Half of a two-part grip that holds a 25 mm carbon arm tube on a multirotor aircraft. The other half has M3 threads 16 mm either side of the tube's axis, and at the hub a flat plate lies 16.5 mm from that axis. Two grips stand 46 mm apart along the tube; the worst load is 220 N, pushing the tube square into this half. Each screw pulls 670 N. The aircraft flies outdoors in dry weather, and 960 of these halves are needed a year.

A thin-walled carbon tube dislikes a narrow grip. Two screws press with 1,340 N, and over a clamp 8 mm long on a 25 mm tube that is 6.7 MPa.

I mill the half from 6061 aluminium as a plain block 40 mm wide. Its back is flat, 16.5 mm from the axis, so it seats fully on the plate and leaves 4 mm of metal over the tube. The parting face stops 0.5 mm short of the axis; with an equal half opposite, the 1 mm gap lets the screws squeeze the tube rather than close metal on metal. The 3.2 mm screw holes are drilled in a jig, and leave about 1.9 mm to the bore. Black anodising protects it outdoors.

The model, in OpenSCAD:

```openscad
// Arm clamp.

$fn = 96;

TUBE_D = 25;
TUBE_R = TUBE_D / 2;
M3_FREE = 3.2;
CLAMP_SCREWS = 32;
CLAMP_GAP = 1;
ARM_CLAMP_W = 40;
ARM_CLAMP_H = 16.5;
ARM_CLAMP_T = 8;

eps = 0.01;

function either_side(apart) = [-apart / 2, apart / 2];

// Holes along Z, right through the clamp.
module drill(points, d = M3_FREE) {
    for (p = points)
        translate([p[0], p[1], -eps])
            cylinder(d = d, h = ARM_CLAMP_H + 2 * eps);
}

module clamp() {
    difference() {
        rotate([90, 0, 90])
            linear_extrude(height = ARM_CLAMP_T, center = true)
                difference() {
                    translate([-ARM_CLAMP_W / 2, CLAMP_GAP / 2])
                        square([ARM_CLAMP_W, ARM_CLAMP_H - CLAMP_GAP / 2]);
                    circle(r = TUBE_R);
                }
        drill([for (side = either_side(CLAMP_SCREWS)) [0, side]]);
    }
}

clamp();
```
